This beam carries and encloses one belt-driven carriage of a gantry robot in a dusty workshop; 100 are needed a year, each 1,500 mm long. Heights count from its underside, widths from its middle. Inside lie a 20 mm profile rail, 1,234 mm long and starting 48 mm from the drive end, seated at 27 mm with M5 screws every 60 mm, and a 32 mm belt running at 16 and 64 mm. Beyond each end of the rail stands an end stop with buffers, 68 mm wide, on three M6 screws: 15, 30 and 41 mm from the drive end, and 1,289, 1,300 and 1,315 mm from it. The slider is 60 mm wide up to 50.5 mm and 52 mm wide up to 68 mm; its 19 mm neck leaves through the top, which a magnetically held steel band, 46 by 0.2 mm, closes at 79 mm. The carriage passes at 80.5 mm, and its 45 mm wide lips, which lay the band down, at 79.6 mm. End boxes take four M5 screws at ±17 mm, 7 and 73 mm high, and two 4 mm dowels at ±24.5 mm, 7 mm high. Foot clamps hook in at 14.9 mm, and accessories need slot 8 nuts at 19 and 61 mm on both sides. The carriage presses down with up to 400 N.

A constant section with this much inside it calls for extrusion, in 6063-T6, 80 mm square with 3 mm side walls. The chamber is 74 mm wide round the slider and narrows to 54 mm above, where the upper side slots need the room.

The returning belt gets a hollow of its own, 48 by 7 mm, under the rail. That leaves 7 mm of floor above it for the rail's M5 threads and the end stops' M6. The mouth is 23 mm wide for the 19 mm neck. Beside it, two shallow grooves hold the magnetic strips flush under the band.

An extruded floor is not straight enough for a rail, so it is left 1.5 mm high and a 20.1 mm seat is milled into it, in one setting with the ends. Two 4 mm dowel holes at each end locate the boxes. A 22 mm hole in one side gives access for grease, and a plug in it keeps the dust out. Anodising protects the outside.

The model, in build123d:

```python
"""X beam."""

import math
from collections import namedtuple
from dataclasses import dataclass
from build123d import *

PX = (1, 0, 0)
NX = (-1, 0, 0)
PY = (0, 1, 0)
PZ = (0, 0, 1)
HANG = (Align.CENTER, Align.CENTER, Align.MAX)
CUT = Mode.SUBTRACT
COARSE = {3: 0.5, 4: 0.7, 5: 0.8, 6: 1.0}
CLEAR = {3: 3.4, 4: 4.5, 5: 5.5, 6: 6.6}


@dataclass
class Holes:
    """A pattern of like holes in a face that looks along `out`."""
    out: tuple
    spots: list
    d: float
    depth: float
    through: bool = False
    thread: float = 0  # tapped length
    fine: float = 0  # pitch, if not coarse
    cbore: tuple = (0, 0)  # diameter, depth
    csink: float = 0  # diameter at the face, 90 degrees
    ream: float = 0  # length reamed to H7

    @property
    def pitch(self):
        return self.fine or COARSE[self.d]

    @property
    def drill(self):
        return round(self.d - self.pitch, 1) if self.thread else round(self.d - 0.2 if self.ream else self.d, 2)

    def places(self, lift=0):
        return [Location(Plane(spot, z_dir=self.out).offset(lift)) for spot in self.spots]

    def seats(self, lift=0):
        """Where the screws' heads bear."""
        return self.places(lift - self.cbore[1])

    def threads(self):
        return [thread(False, self.d, self.pitch, s, Vector(s) - Vector(self.out) * self.thread) for s in self.spots]


def thread(male, d, pitch, start, end):
    return {"male": male, "d": d, "pitch": pitch, "from": list(start), "to": list(end)}


def both(half, middle=0):
    return [middle - half, middle + half]


def grid(xs, ys, zs):
    xs, ys, zs = (v if isinstance(v, (list, tuple)) else [v] for v in (xs, ys, zs))
    return [(x, y, z) for x in xs for y in ys for z in zs]


X_LENGTH, Y_LENGTH, Z_LENGTH = 1500, 1020, 607  # beams
SPAN = 900  # between the X beams' centres
X_AT, Y_AT, Z_AT = 650, 557, 330  # carriages, from their beams' drive ends
X_RANGE = (-465, 495)  # this beam's carriage travels so far each way from X_AT
Y_RANGE = (-292, 368)  # for the Y beam
X_ENDS = [X_AT + q for q in X_RANGE]
Y_ENDS = [Y_AT - q for q in Y_RANGE[::-1]]
X_OVERRUN = 48
Y_OVERRUN = 3
SIDE = 80
HALF = SIDE / 2
CORNER_R, DIE_R, WALL = 2, 0.4, 3
SLOT_PITCH = 42
SLOTS = both(SLOT_PITCH / 2, HALF)
Slot = namedtuple("Slot", "mouth lip width depth bevel")
SLOT8 = Slot(8.2, 3, 14.2, 10.7, 2.4)  # takes slot 8 nuts
SLOT_WALL = 2.3
CHAMBER = HALF - SLOT8.depth - SLOT_WALL  # half its width
MOUTH = 23
BAND_W = 46
BAND_Z = 79
MAGNET_W, MAGNET_T, MAGNET_Y = 8, 1.5, 17.5
BELT_SEAT, SCREW_SEAT = 27, 10  # height of the rail's seat
SEAT_W, SEAT_DEPTH = 20.1, 1.5
BELT_LIP, SCREW_LIP = 68.8, 75.5  # underside of the lips
RETURN_W, RETURN_Z = 48, (13, 20)  # hollow for the belt's return run
CORNER_VOIDS = [(25, 37, 71, 77), (29, 37, 3, 9.5)]  # y0, y1, z0, z1
BELT_PORTS = (both(17), both(33, HALF))  # end screws: y, z
SCREW_PORTS = (both(34), both(34, HALF))
DOWELS = (both(24.5), 7)
CENTRING_D = 7
CENTRING_L = 6
PIN_D = 6
SPAN_HOLES = Holes(PY, grid(both(SPAN / 2, Y_LENGTH / 2), HALF, HALF), PIN_D + 0.2, WALL, through=True)  # in the Y beam only
GREASE_D, Z_GREASE_AT = 22, [151, 334]
BELT_GREASE_AT = [300]
RAIL_W = 20
RAIL_PITCH = 60
FOOT_L = 176  # a belt slider, between the faces that meet the buffers
BUFFER = (20, 25)
STOP_L = 18
STOP_Z = (29, 50.5)
STOP_TOE, STOP_TOE_TOP, STOP_GAP = 23.5, 36, 0.5  # its toe lies in the rail's seat, and ends just short of the rail
STOP_SCREW = Holes(PZ, [(-STOP_L / 2, 0, STOP_Z[1])], CLEAR[6], STOP_Z[1] - BELT_SEAT, through=True, cbore=(11, STOP_Z[1] - STOP_TOE_TOP))
STOP_TOE_SCREWS = Holes(PZ, grid([6, 17], 0, STOP_TOE_TOP), CLEAR[6], STOP_TOE_TOP - BELT_SEAT, through=True)
Unit = namedtuple("Unit", "axis length at seat rail rail_middle stops grease")


def belt_unit(axis, length, at, ends, overrun, stop_face):
    stops = [end + reach for end, reach in zip(ends, both(FOOT_L / 2 + overrun + stop_face))]
    return Unit(axis, length, at, BELT_SEAT, stops[1] - stops[0] - 2 * (STOP_TOE + STOP_GAP), sum(stops) / 2, stops, BELT_GREASE_AT)


X_UNIT = belt_unit("X", X_LENGTH, X_AT, X_ENDS, X_OVERRUN, BUFFER[1])
Y_UNIT = belt_unit("Y", Y_LENGTH, Y_AT, Y_ENDS, Y_OVERRUN, STOP_TOE)
Z_UNIT = Unit("Z", Z_LENGTH, Z_AT, SCREW_SEAT, 570, 290, [], Z_GREASE_AT)


def grease_holes(unit):
    return Holes(PY, grid(unit.grease, HALF, HALF), GREASE_D, WALL, through=True)


def rail_stations(unit):
    count = math.ceil((unit.rail - RAIL_W) / RAIL_PITCH)
    return [(k - (count - 1) / 2) * RAIL_PITCH for k in range(count)]


def seat_holes(unit):
    stations = [unit.rail_middle + x for x in rail_stations(unit)]
    floor = unit.seat if unit is Z_UNIT else unit.seat - RETURN_Z[1]
    return Holes(PZ, grid(stations, 0, unit.seat), 5, floor, through=True, thread=floor)


def stop_holes(unit):
    stations = [stop + inward * x for stop, inward in zip(unit.stops, (1, -1)) for x, _, _ in STOP_SCREW.spots + STOP_TOE_SCREWS.spots]
    floor = unit.seat - RETURN_Z[1]
    return Holes(PZ, grid(stations, 0, unit.seat), 6, floor, through=True, thread=floor)


def centring_seats(out, x, relief=0.6):
    """`relief` is the room under the reamer."""
    depth = CENTRING_L / 2 + 0.2
    return Holes(out, [(x, y, z) for y, z in zip(SCREW_PORTS[0][::-1], SCREW_PORTS[1])], CENTRING_D, depth + relief, ream=depth)


def locating_holes(unit):
    return [centring_seats(out, x, 0) if unit is Z_UNIT else Holes(out, grid(x, *DOWELS), 4, 6.5, ream=6.5) for out, x in ((NX, 0), (PX, unit.length))]


def beam_holes(unit):
    ends = [Holes(out, grid(x, *(SCREW_PORTS if unit is Z_UNIT else BELT_PORTS)), 5, 20, thread=17) for out, x in ((NX, 0), (PX, unit.length))]
    return [seat_holes(unit), *[stop_holes(unit)] * bool(unit.stops), *ends, *locating_holes(unit), grease_holes(unit), *[SPAN_HOLES] * (unit is Y_UNIT)]


def drill(*patterns):
    for h in patterns:
        with Locations(*h.places()):
            if h.depth > h.thread + h.ream:
                Cylinder(h.drill / 2, h.depth, align=HANG, mode=CUT)
            if h.thread or h.ream:
                Cylinder(h.d / 2, h.thread or h.ream, align=HANG, mode=CUT)
            if h.cbore[0]:
                Cylinder(h.cbore[0] / 2, h.cbore[1], align=HANG, mode=CUT)
            if h.csink:
                Cone(h.d / 2, h.csink / 2, (h.csink - h.d) / 2, align=HANG, mode=CUT)


def block(xs, ys, zs, mode=Mode.ADD):
    with Locations((sum(xs) / 2, sum(ys) / 2, sum(zs) / 2)):
        Box(abs(xs[1] - xs[0]), abs(ys[1] - ys[0]), abs(zs[1] - zs[0]), mode=mode)


def tee_slot(slot, at, turn):
    """Cuts a T-slot into the sketch's edge; unturned, it opens downward."""
    half = [(slot.mouth / 2, -1), (slot.mouth / 2, slot.lip), (slot.width / 2, slot.lip),
            (slot.width / 2, slot.depth - slot.bevel), (slot.width / 2 - slot.bevel, slot.depth)]
    with Locations(Location((*at, 0), (0, 0, turn))):
        Polygon(*half, *[(-y, z) for y, z in half[::-1]], align=None, mode=CUT)


def beam_section(unit):
    boss = SLOT8.width / 2 + SLOT_WALL
    low, high, wall = SLOTS[0] + boss, SLOTS[1] - boss, HALF - WALL
    floor = unit.seat + SEAT_DEPTH
    if unit is Z_UNIT:
        step, roof, lip = SLOT_PITCH / 2 - boss, SLOT8.depth + SLOT_WALL, SCREW_LIP
        chamber = [(step, floor), (step, roof), (CHAMBER, roof), (CHAMBER, low), (wall, low)]
    else:
        chamber, lip = [(wall, floor)], BELT_LIP
    inner, outer = both(MAGNET_W / 2 + 0.1, MAGNET_Y)
    chamber += [(wall, high), (CHAMBER, high), (CHAMBER, lip), (MOUTH / 2, lip), (MOUTH / 2, BAND_Z),
                (inner, BAND_Z), (inner, BAND_Z - MAGNET_T), (outer, BAND_Z - MAGNET_T), (outer, BAND_Z),
                (BAND_W / 2 + 0.5, BAND_Z), (BAND_W / 2 + 0.5, SIDE + 1)]
    with BuildSketch() as section:
        Rectangle(SIDE, SIDE, align=(Align.CENTER, Align.MIN))
        Polygon(*chamber, *[(-y, z) for y, z in chamber[::-1]], align=None, mode=CUT)
        for side in (-1, 1):
            for z in SLOTS:
                tee_slot(SLOT8, (side * HALF, z), side * 90)
        for y in both(SLOT_PITCH / 2) if unit is Z_UNIT else [0]:
            tee_slot(SLOT8, (y, 0), 0)
        if unit is not Z_UNIT:
            for y0, y1, z0, z1 in CORNER_VOIDS + [(0, RETURN_W / 2, *RETURN_Z)]:
                with Locations(*[(y, (z0 + z1) / 2) for y in both((y0 + y1) / 2)]):
                    Rectangle(y1 - y0, z1 - z0, mode=CUT)
        corners = section.vertices().sort_by_distance((0, HALF, 0))
        fillet(corners[:-4], DIE_R)
        fillet(section.vertices().sort_by_distance((0, HALF, 0))[-4:], CORNER_R)
    return section.sketch


unit = X_UNIT

section = beam_section(unit)
with BuildPart() as part:
    extrude(Plane.YZ * section, amount=unit.length, dir=PX)
    block((0, unit.length), both(SEAT_W / 2), (unit.seat, unit.seat + SEAT_DEPTH), CUT)
    drill(*beam_holes(unit))

result = part.part
```
